In a prosthetic hand one drive closes two fingers through a sliding pulley, and this frame guides the slider and stops both fingers' sheaths. Put the origin on the drive's guide pulley, with z along the tendon, which runs at x = 4.5. The slider is 9 mm wide, rests at x = -0.2 and carries a pulley 10 mm across and 2.2 mm wide, centred on its pin at x = 4.5. Its 3 mm pin travels from z = 15 to 33.9 and goes right through the track; a 2.95 mm keel reaches 6.5 mm behind the pin. The two finger cables run at y = 4.5 and -4.5, in 1.3 mm sheaths that start beyond z = 39. The second needs an M2.5 adjuster, and its thrust must be measured. The frame is held by one M2 screw at x = 5.6, y = -8, z = 10.7, on a face tilted 6 degrees to the track. The drive pulls 100 N, half for each sheath. Twenty a year.

I mill track, tab and sheath stops from one piece of 7075, since joints between them would shift the force reading. The track is a rail 9.6 mm wide and 1.6 mm thick. Its 3.1 mm slot runs from z = 8 to 35.9, which gives the slider 0.5 mm of overtravel at each end.

A 3 mm tab, tilted 6 degrees, takes the screw. A rib along 23 mm of the rail's edge ties the tab in, because the screw stands 8 mm beside the pull. Above x = 3 the tab's edge steps back from y = -4.8 to -5.3, which clears the slider's pulley by at least 0.3 mm. Without the step, the rim would strike the tab's upper corner by 0.08 mm with the pin at z = 15, and by 0.17 mm at the end of the overtravel.

Two pillars at the far end stop the sheaths, one with a plain seat and one with the M2.5 thread. Each has a neck 2 mm thick and 3.9 mm wide. At 50 N the middle of the neck sees 50 x 3.5 / 2.6 = 67 MPa, or about 950 microstrain, enough for foil gauges.

The rail is most strained at the slot's end, beyond the rib. Only the strip on the rib's side of the slot, 3.4 mm wide there, leads straight to the tab. If it bore the whole pull, it would see 100 x 5.5 / 1.46 + 100 x 3.1 / 3.1 + 100 / 5.5 = 495 MPa, close to the 500 MPa or so at which 7075 yields. The other strip takes a share, so the rail should hold, but I can't call the margin wide: the first frame must be loaded to 100 N and spring back straight before more are milled.

CAD program (OpenSCAD, mm):

```openscad
// Balance frame.

$fn = 96;
eps = 0.01;

FLEXION = 90;
PIN_D = 3;
TENDON_HOLE = 1;
SHEATH_SEAT = 1.4;
SHEATH_DEPTH = 2.5;
KNUCKLE_R = 7.5;  // the tendon's radii round a finger's knuckle and outer joint;
OUTER_R = 4.5;    // the guide and slider pulleys share the second
HOUSING_TOP = 15.3;
CAPSTAN_R = 5.5;
CAPSTAN_Z = 22.3;
GUIDE = [8.9, CAPSTAN_R, CAPSTAN_Z + OUTER_R];  // the pulley that turns the tendon toward the fingers
TENDON_X = GUIDE[0] + OUTER_R;
BEAM_Y = [-4.6, 8];
BEAM_Z = [38, 41];
BEAM_SCREW_Y = -2.5;
BEAM_SCREW_HOLE = 2.2;
ADJUSTER_THREAD = 2.5;
STROKE = FLEXION * PI / 180 * (KNUCKLE_R + OUTER_R);
BALANCE_SLOPE = 6;
RAIL_X = [-1.8, -0.2];
RAIL_W = 9.6;
RAIL_Z = [6.2, 42.8];
RAIL_SLOT = 3.1;
RIB_TOP = 1.6;
RIB_Z = [12, 35];
TAB_STEP_X = 3;
TAB_EDGE_Y = -5.3;  // above the step, the tab's edge clears the slider's pulley
PILLAR_W = 3.9;
PILLAR_TOP = 6.5;
PILLAR_Z = 38.8;
PILLAR_NECK = 2;
PILLAR_NECK_TOP = 2.2;
KEEL_Z = [-6.5, -2.4];
SLIDER_CLOSED = 15;
OVERTRAVEL = 0.5;
RAIL_SLOT_Z = [SLIDER_CLOSED + KEEL_Z[0] - OVERTRAVEL,
               SLIDER_CLOSED + STROKE + PIN_D / 2 + OVERTRAVEL];
ROOT = 1;  // how far the rib and tab run into the rail
ALL = [-300, 300];

function about(width, middle = 0) = [middle - width / 2, middle + width / 2];

module block(x, y, z) {
    translate([x[0], y[0], z[0]])
        cube([x[1] - x[0], y[1] - y[0], z[1] - z[0]]);
}

// from the hand's frame to the balance's own
module balance() {
    rotate([0, BALANCE_SLOPE, 0])
        translate(-GUIDE)
            children();
}

module rail_and_tab() {
    difference() {
        union() {
            block(RAIL_X, about(RAIL_W), RAIL_Z);
            block([RAIL_X[0], RIB_TOP], [BEAM_Y[0] - CAPSTAN_R, -RAIL_W / 2 + ROOT], RIB_Z);
            balance()
                block([0, HOUSING_TOP], [BEAM_Y[0], CAPSTAN_R - RAIL_W / 2 + ROOT], BEAM_Z);
        }
        block([ALL[0], RAIL_X[0]], ALL, ALL);
        block([RAIL_X[1], ALL[1]], [-RAIL_W / 2, ALL[1]], ALL);  // the rail's flat face
        block([TAB_STEP_X, ALL[1]], [TAB_EDGE_Y, ALL[1]], ALL);  // room for the slider's pulley
    }
}

module pillars() {
    for (side = [1, -1])
        block([RAIL_X[0], PILLAR_TOP], about(PILLAR_W, side * OUTER_R), [PILLAR_Z, RAIL_Z[1]]);
}

module rail_slot() {
    hull()
        for (z = [RAIL_SLOT_Z[0] + RAIL_SLOT / 2, RAIL_SLOT_Z[1] - RAIL_SLOT / 2])
            translate([0, 0, z])
                rotate([0, 90, 0])
                    cylinder(d = RAIL_SLOT, h = 2 * RAIL_W, center = true);
}

module balance_holes() {
    // beam screw
    balance()
        translate([TENDON_X, BEAM_SCREW_Y, BEAM_Z[0] - eps])
            cylinder(d = BEAM_SCREW_HOLE, h = BEAM_Z[1] - BEAM_Z[0] + 2 * eps);
    // sheath seat and tendon
    translate([OUTER_R, OUTER_R, RAIL_Z[1] - SHEATH_DEPTH])
        cylinder(d = SHEATH_SEAT, h = SHEATH_DEPTH + eps);
    translate([OUTER_R, OUTER_R, PILLAR_Z - eps])
        cylinder(d = TENDON_HOLE, h = RAIL_Z[1] - SHEATH_DEPTH - PILLAR_Z + 2 * eps);
    // adjuster
    translate([OUTER_R, -OUTER_R, PILLAR_Z - eps])
        cylinder(d = ADJUSTER_THREAD, h = RAIL_Z[1] - PILLAR_Z + 2 * eps);
}

difference() {
    union() {
        rail_and_tab();
        pillars();
    }
    block([RAIL_X[1], PILLAR_NECK_TOP], ALL, [PILLAR_Z + PILLAR_NECK, ALL[1]]);  // necks for the gauges
    rail_slot();
    balance_holes();
}
```
